Two small motors sit in a robot's forearm behind a removable cover, and the joint must keep out metal dust and splashes to IP54. Lengths run from the rear end of the cover's seat, which is 234 mm long, widths from its centre line. The cover, centred there, is a flat-faced aluminium casting, 233 by 132 mm. The opening under it reaches from 14 to 219.5 mm and is 111 mm wide, with corners of 25 mm radius at the rear and 12 mm in front. Ten M4 screws hold the cover: at 21, 89, 157 and 228 mm, 60 mm to each side, and at 7 mm, 25 mm to each side. The holes of these last two open into the motors' room; all ten screws go in with medium threadlocker. The two faces are to end up 0.8 mm apart. Oil mist is possible, the cover comes off for service, and 3,000 are wanted yearly.

Both faces are flat and the joint is opened now and then, so a loose flat gasket suits it better than sealant. NBR stands oil. A sheet 1 mm thick is squeezed to the 0.8 mm asked for, which is 20%.

The outline is 232 by 131 mm with 5 mm corners, so before it is squeezed it ends just inside the cover's edge. Rubber keeps its volume: at 0.8 mm a strip 10 mm wide spreads to 12.5 mm, about 1.2 mm to each side, so a thin black line will show along the cover. It does no harm. The window repeats the opening, with its unequal corners, and the gasket covers the land round it.

Along the sides that land is only 10 mm wide. The 4.5 mm screw holes leave 2.25 mm of rubber towards the opening and 3.25 mm outside. That is narrow but unbroken, so dust that comes down a screw hole can't creep under the rubber to the opening. The two rear holes also lead straight into the motors' room. There the threadlocker must fill the thread, and it has to be renewed each time the cover comes off.

A steel-rule die cuts outline, window and holes in one stroke. The weak place is the front edge, where the screws are 120 mm apart. The cover must be stiff enough to press there, and the IP54 test should look at it first.

CAD program (CadQuery, mm):

```python
"""Cover gasket. The rear end of the cover's seat is at x = 356, and its centre line at y = 0."""

import cadquery as cq


def grid(us, vs):
    return [(u, v) for u in us for v in vs]


def both(half):
    return -half, half


STOCK = 2.5  # on cast faces that are machined
GASKET = 1
CLEAR = {4: 4.5, 5: 5.5, 6: 6.6, 8: 9, 10: 11, 12: 13.5, 16: 18}
LID_FROM = 356
LID_TO = 590
LID_OPENING, LID_CORNERS = 111, (25, 12)  # across the opening under the cover; its rear and front radii
LID_EDGE_SCREWS, LID_END_SCREWS = grid((377, 445, 513, 584), both(60)), grid((363,), both(25))
LID_SCREWS = LID_EDGE_SCREWS + LID_END_SCREWS
WRIST_MOTOR_X = 578


def oblong(us, width):
    """A block as thick as the gasket, from us[0] to us[1] along x and centred across y."""
    return (
        cq.Workplane("XY")
        .center((us[0] + us[1]) / 2, 0)
        .rect(us[1] - us[0], width)
        .extrude(GASKET)
    )


def lid_opening():
    rear, front = LID_CORNERS
    return (
        oblong((LID_FROM + 14, WRIST_MOTOR_X - STOCK), LID_OPENING)
        .edges("|Z and <X").fillet(rear)
        .edges("|Z and >X").fillet(front)
    )


window = lid_opening()
size = 4
screws = LID_SCREWS

result = (
    oblong((LID_FROM + 1, LID_TO - 1), 2 * 65.5)
    .edges("|Z").fillet(5)
    .cut(window)
    .faces(">Z").workplane(origin=(0, 0, GASKET))
    .pushPoints(screws)
    .hole(CLEAR[size])
)
```
